- Left side of a toy car's tube cage. It carries half of a 110 N push on the roof down to the chassis.
- Datum, mm: x outboard from the car's middle, y forward from mid-wheelbase, z up from the floor.
- Chassis wall at x 36, with pilots for 2.6 x 8 screws at (y,z) (20,87) and (-14,87).
- Seven cross bars end in 2 mm pegs, 3 long, to be glued. Bar ends: (44.7,51.8,114.2), (37.5,31.5,146), (36.6,24,146.5), (35.9,-33.2,146.5), (35.6,-72,141), (36.4,-122,108), (36.4,-127,96).
- Door panel, 0.5 thick: outer face at x 48.1 where y = 0, opening 1.9 degrees forward. Corners (66,114.8), (52,112), (25.7,91), (-13,111.3), (-67,116), (-9.5,76.8), (54,76.8). Screws 2 x 5 at (61,110), (50.5,102.5), (50.5,81.5), (-7.2,104), (-5,80.5), (-53.5,111.4).
- Nose frame glued on at y 89.6, between (44,114.2) and (43,90.5) in x,z; its flange reaches 6.6 back, inboard.
- A 7.8 screw head at (57.5,103) stays reachable with the panel off.
- 100,000 a year, in seasonal colours.

All seven pegs and both chassis screws point across the car, so the frame is moulded in ABS with its pull along x. Sockets and screw holes then need no slides. The colour is in the resin.

The main tubes are 4.2 mm thick and the braces 3.7 mm. Balls of 4.45 mm close the corners where tubes meet.

A 1.6 mm plate with a deeper rim fills the frame behind the door panel. It ties the tubes to the two chassis bosses, which carry 55 N between them. The panel lies in a 0.5 mm recess, so its cut edge is not exposed to fingers.

The panel leans 1.9 degrees from the pull. Its screw pilots are therefore tapered by slightly more than that, and still draw along x.

The peg sockets are 2.3 mm wide and 3.2 mm deep, which leaves room for glue. At the front a 1.8 mm plate between the two tubes gives the nose its glue face. An 8.3 mm opening lets a screwdriver reach the strut's screw.

The part in build123d (millimetres):

```python
"""Left side frame, the mirror image of the right one. Here x runs to the car's right, so the finished frame lies at negative x."""

import functools
import math
from build123d import *

WALL = 1.6
DRAFT = 1.0
SHEET = 0.5
SMALL_PILOT = 1.6
LARGE_CLEAR = 2.9
LARGE_RECESS = 5.4
STRUT_TOP = Vector(33.5, 57.5, 103.0)
WASHER_D = 7.8
TUB_WIDE = (36.0, 27.0)
CAGE_SCREWS = [(20.0, 87.0), (-14.0, 87.0)]
TUBE, BRACE, KNOT, STUB, PEG_D, PEG_LENGTH = 4.2, 3.7, 4.45, 2.4, 2.0, 3.0
SIDE_X, SIDE_YAW = 48.1, 1.9      # the side panel's outer face at y = 0, and how it opens toward the front
NOSE_JOINT = 89.6
NOSE_LAP_T = 1.8
NODES = {"visor": (39.9, 31.5, 146), "roof front": (39, 24, 146.5), "roof rear": (38.3, -33.2, 146.5), "c top": (38.2, -42, 145.25),
         "cross": (38, -72, 141), "d top": (38.3, -82.6, 139), "tail top": (39, -112.6, 129), "tail mid": (38.8, -122, 108), "tail low": (38.8, -127, 96),
         "cowl": (47.1, 51.8, 114.2), "wing": (47.3, 65, 114.2), "wing end": (44, 83, 114.2), "sill": (47, 57.5, 89.5), "sill end": (43, 83, 90.5),
         "door front": (46.7, 46, 107), "door low": (46.1, 26, 90.6), "door rear": (44.8, -11.5, 110.5), "b knee": (44.3, -18.5, 119.8),
         "b foot": (44.4, -22.5, 111.8), "c knee": (41.6, -56.4, 125.5), "waist": (43.1, -64.5, 115.3), "waist mid": (40.6, -84, 114),
         "waist end": (39.5, -94.5, 116.3), "rail start": (44.3, -27, 88.8), "rail mid": (42, -66, 94.4), "rail end": (39.8, -100.5, 96)}
SIDE_TUBES = [("cowl", "visor", "roof front", "roof rear", "c top", "cross", "d top", "tail top", "tail mid", "tail low", "rail end", "rail mid", "rail start"),
              ("wing end", "wing", "cowl", "door front", "door low", "door rear", "b foot", "waist", "waist mid", "waist end", "tail mid"),
              ("sill end", "sill"), ("door rear", "b knee", "roof rear"), ("c top", "c knee", "waist")]
SIDE_BRACES = [("roof front", "door front"), ("b knee", "b foot"), ("d top", "waist end", "tail top"), ("rail mid", "waist mid", "rail end")]
CROSS_BARS = ["cowl", "visor", "roof front", "roof rear", "cross", "tail mid", "tail low"]
SIDE_PANEL = [(66, 114.8, 1.5), (52, 112, 1), (25.7, 91, 1), (-13, 111.3, 2), (-67, 116, 1), (-9.5, 76.8, 2), (54, 76.8, 2)]
SIDE_PANEL_SCREWS = [(61, 110), (50.5, 102.5), (50.5, 81.5), (-7.2, 104), (-5, 80.5), (-53.5, 111.4)]


def sin(degrees):
    return math.sin(math.radians(degrees))


def cos(degrees):
    return math.cos(math.radians(degrees))


def tan(degrees):
    return math.tan(math.radians(degrees))


def outline(corners):
    """A face in XY through corners (x, y) or (x, y, radius)."""
    face = Face(Wire.make_polygon([c[:2] for c in corners]))
    for c in corners:
        if len(c) > 2 and c[2] > 0:
            face = face.fillet_2d(c[2], [min(face.vertices(), key=lambda v: math.dist((v.X, v.Y), c[:2]))])
    return face if face.normal_at().Z > 0 else -face


def inset(corners, by):
    """The same corners, moved inward."""
    points = [Vector(c[:2]) for c in corners]
    hand = math.copysign(1, sum(a.cross(b).Z for a, b in zip(points, points[1:] + points[:1])))
    moved = []
    for k, c in enumerate(corners):
        a, b = (points[k] - points[k - 1]).normalized(), (points[(k + 1) % len(points)] - points[k]).normalized()
        p = points[k] + Vector(0, 0, hand).cross(a + b) * (by / (1 + a.dot(b)))
        moved.append((p.X, p.Y, c[2] - by * math.copysign(1, hand * a.cross(b).Z) if len(c) > 2 else 0))
    return moved


def oblong(x0, x1, y0, y1, radius=0):
    return [(x0, y0, radius), (x1, y0, radius), (x1, y1, radius), (x0, y1, radius)]


def prism(corners, z0, z1, draft=DRAFT):
    """An outline at z0 that narrows by its draft toward z1."""
    face = Pos(0, 0, z0) * outline(corners)
    face = face if z1 > z0 else -face
    return Solid.extrude_taper(face, (0, 0, z1 - z0), draft) if draft else Solid.extrude(face, (0, 0, z1 - z0))


def rod(a, b, d, end_d=None):
    """A cylinder from a to b, or a cone that ends at end_d."""
    a, b = Vector(a), Vector(b)
    plane, length = Plane(a, z_dir=b - a), (b - a).length
    return Solid.make_cone(d / 2, end_d / 2, length, plane) if end_d else Solid.make_cylinder(d / 2, length, plane)


def post(x, y, z0, z1, d, draft=DRAFT):
    """A round boss or pocket that narrows by its draft from z0 toward z1."""
    return rod((x, y, z0), (x, y, z1), d, d - 2 * abs(z1 - z0) * tan(draft) if draft else None)


def ball(at, d):
    return Pos(at) * Rot(20, 35, 0) * Solid.make_sphere(d / 2)


def across(point, x):
    """The same point at another x."""
    return Vector(x, *tuple(point)[1:])


def tubes(nodes, paths, d):
    return [rod(nodes[a], nodes[b], d) for path in paths for a, b in zip(path, path[1:])]


SIDE = Plane((SIDE_X, 0, 0), (sin(SIDE_YAW), cos(SIDE_YAW), 0), (cos(SIDE_YAW), -sin(SIDE_YAW), 0)).location      # the side panel's outer face: x forward, y up


def nose_joints():
    return [Vector(NODES[n][0], NOSE_JOINT, NODES[n][2]) for n in ("wing end", "sill end")]


def nose_lap():
    """The face on which nose and side frame are glued: x forward from the joint, y up from the sill, z outward. The cage is split there"""
    top, foot = nose_joints()
    return Plane(foot, (0, 1, 0), Vector(0, 1, 0).cross(top - foot)).location, (top - foot).length, NODES["sill end"][1] - NOSE_JOINT


@functools.cache
def make_side_frame_right():
    with BuildPart() as frame:
        add([*(ball(p, KNOT) for p in NODES.values()), *tubes(NODES, SIDE_TUBES, TUBE), *tubes(NODES, SIDE_BRACES, BRACE)])
        add([rod(NODES[n], across(NODES[n], NODES[n][0] - STUB), TUBE - 0.2) for n in CROSS_BARS])
        for name, joint in zip(("wing end", "sill end"), nose_joints()):
            add(rod(NODES[name], joint, TUBE - 0.1))
        lap, high, back = nose_lap()
        add(lap * prism(oblong(back, -0.05, 0, high), 0, NOSE_LAP_T, 4))
        add(SIDE * (prism(inset(SIDE_PANEL, -1.1), -3.1, 0, 1.5) - prism(inset(SIDE_PANEL, 3.3), -3.1, -SHEET - WALL, 10)))      # the plate behind the panel, with a rim round it
        add(SIDE * prism(inset(SIDE_PANEL, -0.2), 1, -SHEET, 0), mode=Mode.SUBTRACT)
        # Bosses and sockets
        add([SIDE * post(y, z, -1.8, -5.2, 4.5, 3) for y, z in SIDE_PANEL_SCREWS])
        add([rod((SIDE_X + y * tan(SIDE_YAW) - 1.6, y, z), (TUB_WIDE[0] - 0.03, y, z), 7.8, 7.4) for y, z in CAGE_SCREWS])
        for y, z in CAGE_SCREWS:
            add([rod((SIDE_X + 2, y, z), (TUB_WIDE[0] + 2, y, z), LARGE_RECESS + 0.1, LARGE_RECESS - 0.2), rod((SIDE_X, y, z), (TUB_WIDE[0] - 1, y, z), LARGE_CLEAR)], mode=Mode.SUBTRACT)
        add(rod(across(STRUT_TOP, SIDE_X + 3), across(STRUT_TOP, SIDE_X - 1.5), WASHER_D + 0.5, WASHER_D + 0.3), mode=Mode.SUBTRACT)      # way to the front strut's screw
        add([SIDE * post(y, z, 0, -6, SMALL_PILOT + 0.18, SIDE_YAW + 0.2) for y, z in SIDE_PANEL_SCREWS], mode=Mode.SUBTRACT)      # tapered to draw along x
        add([rod(across(NODES[n], NODES[n][0] - STUB - 1), across(NODES[n], NODES[n][0] - STUB + PEG_LENGTH + 0.2), PEG_D + 0.3) for n in CROSS_BARS], mode=Mode.SUBTRACT)
    return frame.part


with BuildPart() as frame:
    add(make_side_frame_right().mirror(Plane.YZ))

result = frame.part
```
